We need the rib that closes each side of a drone's centre body, where the wing slides off. Datum: y aft, z up from the chord line; leading edge at y -292, trailing edge at y 218.

- Skins: 0.9 thick, their outside 33 above and 19 below the chord line at the crest. Keep the first 7 mm free for a taped seam.
- Joiner sockets pass through: 22 mm tube at y -70, z 18; 14 mm tube at y 30, z 14. They bring about 180 N of lift.
- A connector flange, 69.3 x 12.6 x 1, sinks into the rib at y -18, z 8.
- Latch brackets have 8 x 3 tabs at y -175, z 25, tilted 3 degrees up aft, and y 144, z 2, tilted 8 down. Each latch pulls up to 200 N.
- A 1.5 mm aluminium ring is bonded inside, round both sockets.
- Two 3 mm bulkheads are glued edge-on to the inner face, at y -85.5 and 41.5.
- The outer face meets the wing's rib.

Dry weather. 60 a year.

The rib is a flat profile full of accurately placed holes, so I laser it from 3 mm plywood and varnish it. The outline runs from 8 mm behind the leading edge to y 198 and leaves a 0.15 mm glue line under each skin.

The sockets get holes of 22.1 and 14.1 mm, close enough to bond. Only about 2 mm of wood is left above each. The aluminium ring has to carry the lift there, so I keep the rib plain around it.

The flange window is 70.1 x 13.4 mm, which lets the connector float. At 3 mm thick, the rib hides the 1 mm flange below the mating face. The latches' pull presses their brackets against the rib's inner face. Slots of 8.2 x 3.2 mm take the brackets' tabs, so that more than glue keeps them from sliding on that face when a latch tips. Three windows save weight where nothing attaches, with 7 mm left above and below.

The part in build123d (millimetres):

```python
"""Body rib.

The finished plate lies flat: x is the brief's y (aft), y is its z (up from the chord line), and z = 0 is the middle of the thickness.
The functions for skins and latches have x along the span, y aft and z up."""

import math
from functools import cache
from build123d import *

DIHEDRAL = 4
ROOT_X, ROOT_NOSE, TAIL_Y = 172, -292, 218
TIP_X, TIP_NOSE, TIP_TAIL = 958, 152, 378
ROOT_ABOVE, ROOT_BELOW = 33, 19
UP, DOWN = 1, -1
FOIL = {UP: (0.55, 0.32), DOWN: (0.5, 0.3)}  # bluntness of the nose, and place of the crest along the chord
KEEL_FOIL = {UP: (0.6, 0.42), DOWN: (0.52, 0.4)}  # the same on the centre line
BODY_ROWS = [(-568, 89, 74), (-544, 86, 76), (-480, 73, 69), (-386, 56, 50), (-332, 43, 31), (-308, 35, 21), (ROOT_NOSE, ROOT_ABOVE, ROOT_BELOW), (-276, 31, 17)]
FAIRING = {UP: (-28, 33, 39), DOWN: (55, 17, 34)}  # the pusher's fairing: y at which its straight spine leaves the hull, height at the tail, half width at half height
FAIRING_FULLNESS = 5  # a broad crown, and flanks that sweep out into the wing
BODY_WALL, WING_WALL = 0.9, 1  # a wing's skin is three-ply with the face grain along the spar: it grows in the sun as its frame does
BOND = 0.15
PARTING = 0.08
PLAY = 0.2
NOSE_ROOM = 8
LATCHES_Y = (-175, 145)
LATCH_X = 169
BAIL_WIRE = 2
BAIL_L = 18
BAIL_PIVOT = (-4, 0, 3.6)
LATCH_SCREW_X, CATCH_SCREW_X, NUT_PLATE = -12, 7, (18, 9, 3)
KNEE_TAB = (8, 3)
KNEE_TAB_Z = -4
PLY = 3
JOINERS = {"main": (-70, 18, 22, 20, 17), "rear": (30, 14, 14, 12, 10)}  # y, z, socket outside, joiner outside and bore
WING_PLUG_AT = (-18, 8)
PLUG_FLANGE = (69.3, 12.6, 1)
SLOPE = math.tan(math.radians(DIHEDRAL))


def mix(a, b, f):
    return a + (b - a) * f


def bulge(s, blunt, crest):
    """One side of a wing section at chord fraction s: 0 at both edges and 1 at the crest."""
    return (s / crest) ** blunt * ((1 - s) / (1 - crest)) ** (blunt * (1 - crest) / crest)


def hull(x, s, side):
    """y of the body's skin at span x and chord fraction s, and its distance from the chord plane without the fairing."""
    row, t = divmod(abs(x) * 6 / ROOT_X, 1)
    near = [BODY_ROWS[min(abs(int(row) + k), len(BODY_ROWS) - 1)] for k in (-1, 0, 1, 2)]
    weights = ((1 - t) ** 3, 3 * t ** 3 - 6 * t * t + 4, -3 * t ** 3 + 3 * t * t + 3 * t + 1, t ** 3)  # cubic B-spline
    nose, above, below = (sum(w * r[k] for w, r in zip(weights, near)) / 6 for k in range(3))
    inboard = math.cos(math.pi / 2 * min(abs(x) / ROOT_X, 1)) ** 2
    return mix(nose, TAIL_Y, s), (above if side == UP else below) * bulge(s, *(mix(a, b, inboard) for a, b in zip(FOIL[side], KEEL_FOIL[side])))


NOSE_Y = hull(0, 0, UP)[0]


def keel(y, side):
    """That distance on the centre line."""
    return hull(0, min((y - NOSE_Y) / (TAIL_Y - NOSE_Y), 1), side)[1]


def body(x, s, side):
    """y and z of the body's skin. The fairing fills the hull up to a spine that runs straight on to the tail."""
    (y, high), (start, tail, half) = hull(x, s, side), FAIRING[side]
    if y > start:
        spine = mix(keel(start, side), tail, (y - start) / (TAIL_Y - start))
        high += (spine - keel(y, side)) / (1 + abs(x / half) ** FAIRING_FULLNESS)
    return y, side * (high + (BODY_WALL + BOND) * s)


def wing(x, s, side):
    """The same for the port wing."""
    f = (x - ROOT_X) / (TIP_X - ROOT_X)
    nose, tail = mix(ROOT_NOSE, TIP_NOSE, f), mix(TAIL_Y, TIP_TAIL, f)
    high = (ROOT_ABOVE if side == UP else ROOT_BELOW) * (tail - nose) / (TAIL_Y - ROOT_NOSE)
    return mix(nose, tail, s), (x - ROOT_X) * SLOPE + side * (high * bulge(s, *FOIL[side]) + (WING_WALL + PARTING + 0.02) * s)


def inset(form, x, s, side, depth):
    """y and z of the surface that lies depth under the skin, in the plane of x."""
    u, near, step = x, min(max(s, 0.0002), 0.998), 0.0001
    for _ in range(3):
        ys, zs = ((b - a) / (2 * step) for a, b in zip(form(u, near - step, side), form(u, near + step, side)))
        yx, zx = ((b - a) / (2 * step) for a, b in zip(form(u - step, near, side), form(u + step, near, side)))
        normal = (yx * zs - zx * ys, -zs, ys)
        nx, ny, nz = (side * depth * n / math.hypot(*normal) for n in normal)
        y, z = form(u, s, side)
        u = x + nx
    return y - ny, z - nz


def level(form, x, y, side, depth=0.0):
    """The height of that surface over a point of the plan."""
    nose, tail = form(x, 0, side)[0], form(x, 1, side)[0]
    s, found = 0, nose + depth
    for _ in range(6):
        s = min(max(s + (y - found) / (tail - nose), 0), 1)
        found, z = inset(form, x, s, side, depth)
    return z


CHORD_STEPS = [(1 - math.cos(math.pi * k / 30)) / 2 for k in range(31)]


def moved(place, point):
    return (place * Pos(point)).position


def closed(a, b):
    return Wire([a, Edge.make_line(a @ 1, b @ 1), b, Edge.make_line(b @ 0, a @ 0)])


def relief(form, place, side, depth, wide, long):
    """How far that surface stands out of a plane, over a footprint."""
    back, heights = place.inverse(), []
    for u in (-0.5, 0, 0.5):
        for v in (-0.5, 0, 0.5):
            p = moved(place, (u * wide, v * long, -depth))
            heights.append(moved(back, (p.X, p.Y, level(form, p.X, p.Y, side, depth))).Z)
    return heights


def seat(form, x, y, side, wide=0, long=0, along=None):
    """The plane on which a flat foot rests on the skin; z points outward."""
    z = level(form, x, y, side)
    across = Vector(along or (1, 0, level(form, x + 0.5, y, side) - level(form, x - 0.5, y, side))).normalized()
    aft = Vector(0, 1, level(form, x, y + 0.5, side) - level(form, x, y - 0.5, side))
    place = Location(Plane((x, y, z), x_dir=across, z_dir=across.cross(aft) * side))
    return place * Pos(0, 0, max(relief(form, place, side, 0, wide, long)) + 0.02)


def beneath(form, place, side, depth, wide, long):
    """The plane on which a flat foot rests inside the skin, in line with place; z points inward."""
    return place * Pos(0, 0, min(relief(form, place, side, depth, wide, long)) - 0.03) * Rot(180, 0, 0)


def latch_places(y):
    """Latch on the body, bail, and catch on the wing, so that the bail's end pulls on the hook."""
    latch = seat(body, LATCH_X + LATCH_SCREW_X, y, UP, 24, 6) * Pos(-LATCH_SCREW_X, 0, 0)
    pivot, sideways = moved(latch, BAIL_PIVOT), Plane(latch).y_dir
    spot = moved(latch, (BAIL_L + CATCH_SCREW_X + BAIL_PIVOT[0], 0, 0))
    for _ in range(4):
        normal = Plane(rest := seat(wing, spot.X, spot.Y, UP, 14, 16)).z_dir
        catch = Location(Plane(rest.position, x_dir=sideways.cross(normal), z_dir=normal)) * Pos(-CATCH_SCREW_X, 0, 0)
        reach = moved(catch, (BAIL_WIRE / 2 + 0.01, 0, BAIL_PIVOT[2])) - pivot
        spot += reach.normalized() * (BAIL_L - reach.length) - sideways * reach.dot(sideways)
    way = reach - sideways * reach.dot(sideways)
    return latch, Location(Plane(pivot, x_dir=way, z_dir=way.cross(sideways))), catch


LATCHES, BAILS, CATCHES = zip(*map(latch_places, LATCHES_Y))
LATCH_FEET = [p * Pos(LATCH_SCREW_X, 0, 0) for p in LATCHES]
CATCH_FEET = [p * Pos(CATCH_SCREW_X, 0, 0) * Rot(0, 0, 90) for p in CATCHES]
NUT_PLATES = [beneath(form, p, UP, wall, *NUT_PLATE[:2]) * Pos(0, 0, NUT_PLATE[2] / 2) for form, wall, feet in ((body, BODY_WALL, LATCH_FEET), (wing, WING_WALL, CATCH_FEET)) for p in feet]
KNEES = [Location(Plane(moved(p, (0, 0, NUT_PLATE[2] / 2)), x_dir=(1, 0, 0), z_dir=(0, -down.Y, -down.Z))) for p in NUT_PLATES for down in [Plane(p).z_dir]]


def profile(form, origin, way, start, end, thick=PLY, bond=BOND):
    """The outline of an upright plate that fills the shell along a line of the plan; its x runs from origin along way."""
    depth = (BODY_WALL if form is body else WING_WALL) + bond
    (ox, oy), (dx, dy) = origin, way
    steps = [mix(start, end, mix(k / 30, s, 0.6)) for k, s in enumerate(CHORD_STEPS)]
    lines = [[(u, side * min(side * level(form, ox + u * dx + t * dy, oy + u * dy - t * dx, side, depth) for t in (-thick / 2, thick / 2))) for u in steps] for side in (UP, DOWN)]
    return Face(closed(*(Edge.make_spline([Vector(p) for p in line]) for line in lines)))


def plate(sketch, thick=PLY):
    with BuildPart() as piece:
        extrude(Pos(0, 0, -thick / 2) * sketch, amount=thick, dir=(0, 0, 1))
    return piece.part


def opening(left, right, low, high, radius=0):
    """A window or slot, as a sketch to take out of the one at hand, or to add to it."""
    middle, size = Pos((left + right) / 2, (low + high) / 2), (abs(right - left), abs(high - low))
    with BuildSketch(mode=Mode.PRIVATE) as window:
        RectangleRounded(*size, radius) if radius else Rectangle(*size)
    return middle * window.sketch


def socket_holes():
    with BuildSketch(mode=Mode.PRIVATE) as holes:
        for y, z, d, *_ in JOINERS.values():
            with Locations((y, z)):
                Circle(d / 2 + 0.05)
    return holes.sketch


def rib_outline(form, x, end=None):
    nose = max(form(x + t, 0, UP)[0] for t in (-PLY / 2, PLY / 2))
    return profile(form, (x, 0), (0, 1), nose + NOSE_ROOM, end or form(x, 0.96, UP)[0])


def lightening(outline, spans, web=7):
    """Windows that leave a web above and below."""
    windows = []
    for a, b in spans:
        cuts = [outline.intersect(Edge.make_line((u, -200), (u, 200))).edges()[0].bounding_box() for u in (a, b)]
        low, high = max(c.min.Y for c in cuts) + web, min(c.max.Y for c in cuts) - web
        windows.append(opening(a, b, low, high, min(8, (high - low) / 2 - 0.5)))
    return windows


def mortise(y, z, wide, high):
    return opening(y - wide / 2, y + wide / 2, z - (high + PLAY) / 2, z + (high + PLAY) / 2)


def knee_mortise(knee):
    _, y, z = moved(knee, (0, 0, KNEE_TAB_Z))
    return Pos(y, z) * Rot(0, 0, math.degrees(math.asin(Plane(knee).y_dir.Z))) * mortise(0, 0, KNEE_TAB[0] + PLAY, KNEE_TAB[1])


def flange_window():
    return mortise(*WING_PLUG_AT, PLUG_FLANGE[0] + 0.8, PLUG_FLANGE[1] + 0.6)


def root_rib(form, x, knees, windows, *cuts):
    outline = rib_outline(form, x)
    with BuildSketch() as rib:
        add(outline)
        add([socket_holes(), flange_window(), *map(knee_mortise, knees), *lightening(outline, windows), *cuts], mode=Mode.SUBTRACT)
    return plate(rib.sketch)


@cache
def make_body_rib():
    return root_rib(body, ROOT_X - PLY / 2, KNEES[:2], [(-250, -195), (-155, -98), (55, 105)])


result = make_body_rib()
```
